Upper half of a closed box for four AA cells in series (IEC LR6, at most 14.5 x 50.5 mm), 10,000 a year. Datum: centre of the seam with the lid, x to the rear, z up.

Around it: deck undersurface at z = 15, with a window 12.4 x 24 mm centred at x 27.2, y -17.5. Posts limit x to -34.3 and 36.8. A tyre runs at y = 33. Rubber feet go on top.

Inside:
- Contact plates 0.3 mm thick, reaching z = 10.4: two 22.6 mm wide in front; one 22.6 and two 7.7 mm behind. Springs take 5 mm and push 7 N per cell.
- Slide switch, body 4 x 11.6 x 5 mm; its 3 mm knob travels 3 mm, rises 3.4 mm from the body and is worked through the window.
- Fuse, and two 1.4 mm leads leaving rearward.

The lid brings a 2 x 8 mm tapping screw at x 28.6, y 0, and a 4.2 mm wide catch in front at z = 7.5.

Four cells side by side at 14.9 mm pitch, with 1.4 mm walls, give 68 x 63 mm, which fits between the posts and the tyre. The case is 12.5 mm deep, so there is room for feet under the deck. I mould it in ABS with 1 degree of draft.

A partition at x = 24.5 backs the rear contacts against the springs and closes off a space for switch, fuse and leads. The switch sits in a 2.5 mm deep seat in the roof, under the window, and its knob stands 2 mm out through a slot.

Each contact slides into slotted ribs that lap its edges by 0.8 mm. The lips are 0.95 mm thick, lower than a cell's pip, so they can't hold a cell off its contact. Two cross ribs cradle the cells.

The leads leave by a 3.8 mm hole. That hole, two small rear windows and the catch's window lie across the mould's opening, so they need slides. A 4.6 mm boss takes the lid's screw.

The model, in CadQuery:

```python
"""Battery case."""

import math
import cadquery as cq

SIDES = (-1, 1)
DRAFT = 1  # degrees, on moulded walls
FINE_DRAFT, BORE_DRAFT = 0.6, 0.7  # on ribs, partition and boss; on core pins
WHEEL_SCREW = 2
BOX_L, BOX_W, BOX_CORNER, BOX_EDGE, BOX_WALL, CASE_H, LID_H = 68, 63, 2.5, 2, 1.4, 12.5, 6.5
ROOF, FLOOR = CASE_H - BOX_WALL, BOX_WALL - LID_H
CELL_D, CELL_L, CELL_PITCH, CELL_Z = 14.3, 50.3, 14.9, (ROOF + FLOOR) / 2  # IEC LR6 (AA)
CELL_YS = [(k - 1.5) * CELL_PITCH for k in range(4)]
SPRING_L = 5
PLATE_T = 0.3
PLATE_HIGH = 10.4
LINK_W = 22.6
END_W = 7.7
GUIDE_LAP, GUIDE_LIP, GUIDE_END, PLATE_PLAY = 0.8, 0.95, 6, 0.06  # slotted guides over both edges of each plate; the lips are lower than a cell's pip
FRONT_PLATE = -32  # inner faces of the contacts
REAR_PLATE = FRONT_PLATE + CELL_L + SPRING_L
PARTITION_X, RIB_T, SADDLES, SADDLE_H = REAR_PLATE + 1.15, 1.3, (-19, 10), 4
SWITCH_X = 28.4
SWITCH_Y = -17.2
SWITCH_BODY = (4, 11.6, 5)
SWITCH_TRAVEL = 3
KNOB = 3
SWITCH_SEAT = 2.5
SWITCH_PLAY = 0.2
LEAD_Y, LEAD_Z, LEAD_HOLE = 25.6, 7, 3.8
VENT_Y, VENT_Z, VENT_W, VENT_H = 16.6, 2.2, 2.6, 1.6  # two small windows in the rear wall
LID_SCREW_X = 28.6
LID_BOSS = 4.6
BOSS_ROOT = 0.5
CATCH_W = 4.2
CATCH_Z = 7.5
CATCH_H = 2


def lean(height, degrees):
    return height * math.tan(math.radians(degrees))


def pads(rectangles, z):
    """Rectangles (x, y, length, width) at the height z."""
    outline = cq.Workplane("XY", origin=(0, 0, z))
    for x, y, length, width in rectangles:
        outline = outline.moveTo(x, y).rect(length, width)
    return outline


FRONT_PLATES = [(side * CELL_PITCH, LINK_W) for side in SIDES]
REAR_PLATES = [(CELL_YS[0], END_W), (0, LINK_W), (CELL_YS[3], END_W)]


def rounded_block(length, width, corner, height):
    """A drafted block with rounded corners, standing on the seam."""
    outline = cq.Sketch().rect(length, width).vertices().fillet(corner)
    return cq.Workplane("XY").placeSketch(outline).extrude(height, taper=DRAFT)


def saddles(z, height):
    """Cross ribs that cradle the cells."""
    ribs = pads([(x, 0, RIB_T, BOX_W - 1.5 * BOX_WALL) for x in SADDLES], z).extrude(height, taper=FINE_DRAFT)
    cells = (
        cq.Workplane("YZ")
        .pushPoints([(y, CELL_Z) for y in CELL_YS])
        .circle(CELL_D / 2 + 0.25)
        .extrude(BOX_L / 2, both=True)
    )
    return ribs.cut(cells)


def plate_guides(face, inward, plates):
    """A slotted rib over each edge of the plates whose inner faces lie at x = face; the slots end where the plates stop."""
    length = GUIDE_LIP + PLATE_T + 1
    ribs = [
        (face + inward * (GUIDE_LIP - length / 2), y + side * (width + RIB_T - GUIDE_LAP) / 2, length, RIB_T + GUIDE_LAP)
        for y, width in plates
        for side in SIDES
    ]
    spread = 2 * lean(PLATE_HIGH, FINE_DRAFT)  # the slots are widest at the seam
    slots = [
        (face - inward * PLATE_T / 2, y, PLATE_T + PLATE_PLAY + spread, width + 2 * PLATE_PLAY + spread)
        for y, width in plates
    ]
    guides = pads(ribs, ROOF).extrude(GUIDE_END - ROOF, taper=FINE_DRAFT)
    return guides.cut(pads(slots, 0).extrude(PLATE_HIGH, taper=FINE_DRAFT))


pocket_end = (BOX_L - BOX_WALL) / 2
partition = pads([(PARTITION_X, 0, BOX_WALL, BOX_W - 1.5 * BOX_WALL)], ROOF).extrude(-ROOF, taper=FINE_DRAFT)
switch_seat = pads(
    [((PARTITION_X + pocket_end) / 2, SWITCH_Y, pocket_end - PARTITION_X, SWITCH_BODY[1] + 2 * RIB_T)], ROOF
).extrude(-SWITCH_SEAT)
ribs = [
    saddles(ROOF, -SADDLE_H),
    plate_guides(FRONT_PLATE, 1, FRONT_PLATES),
    plate_guides(REAR_PLATE, -1, REAR_PLATES),
    switch_seat,
]

# The room inside: the partition is rounded into the sides and floor, the ribs into the floor
room = (
    rounded_block(BOX_L - 2 * BOX_WALL, BOX_W - 2 * BOX_WALL, BOX_CORNER - BOX_WALL, ROOF)
    .cut(partition)
    .edges()
    .filter(lambda e: abs(e.Center().x - PARTITION_X) < BOX_WALL and e.BoundingBox().zlen > ROOF / 2)
    .fillet(BOX_WALL / 2)
)
for rib in ribs:
    room = room.cut(rib)
room = room.edges(">Z").fillet(BOX_EDGE - BOX_WALL)

case = rounded_block(BOX_L, BOX_W, BOX_CORNER, CASE_H).edges(">Z").fillet(BOX_EDGE).cut(room)

# Switch pocket and the slot for its knob
case = case.cut(
    pads([(SWITCH_X, SWITCH_Y, SWITCH_BODY[0] + SWITCH_PLAY, SWITCH_BODY[1] + SWITCH_PLAY)], ROOF).extrude(-SWITCH_SEAT)
)
case = case.cut(pads([(SWITCH_X, SWITCH_Y, KNOB + 0.4, KNOB + SWITCH_TRAVEL + 0.6)], ROOF).extrude(BOX_WALL))

# Boss for the lid screw
boss = cq.Workplane("XY", origin=(LID_SCREW_X, 0, ROOF)).circle(LID_BOSS / 2).extrude(-ROOF, taper=FINE_DRAFT)
bore = cq.Workplane("XY", origin=(LID_SCREW_X, 0, 0)).circle(0.85 * WHEEL_SCREW / 2).extrude(ROOF, taper=BORE_DRAFT)
case = (
    case.union(boss)
    .edges(cq.selectors.NearestToPointSelector((LID_SCREW_X, 0, ROOF)))
    .fillet(BOSS_ROOT)
    .cut(bore)
)

# Lead hole and vents in the rear wall, catch window in the front wall
rear = cq.Workplane("YZ", origin=(BOX_L / 2, 0, 0))
lead = rear.center(LEAD_Y, LEAD_Z).circle(LEAD_HOLE / 2).extrude(2, both=True)
vents = (
    cq.Workplane("YZ", origin=(BOX_L / 2, 0, 0))
    .pushPoints([(side * VENT_Y, VENT_Z + VENT_H / 2) for side in SIDES])
    .rect(VENT_W, VENT_H)
    .extrude(2, both=True)
)
catch = (
    cq.Workplane("YZ", origin=(-BOX_L / 2, 0, CATCH_Z + (CATCH_H + 0.2) / 2))
    .rect(CATCH_W + 0.4, CATCH_H + 0.2)
    .extrude(2, both=True)
)

result = case.cut(lead).cut(vents).cut(catch)
```
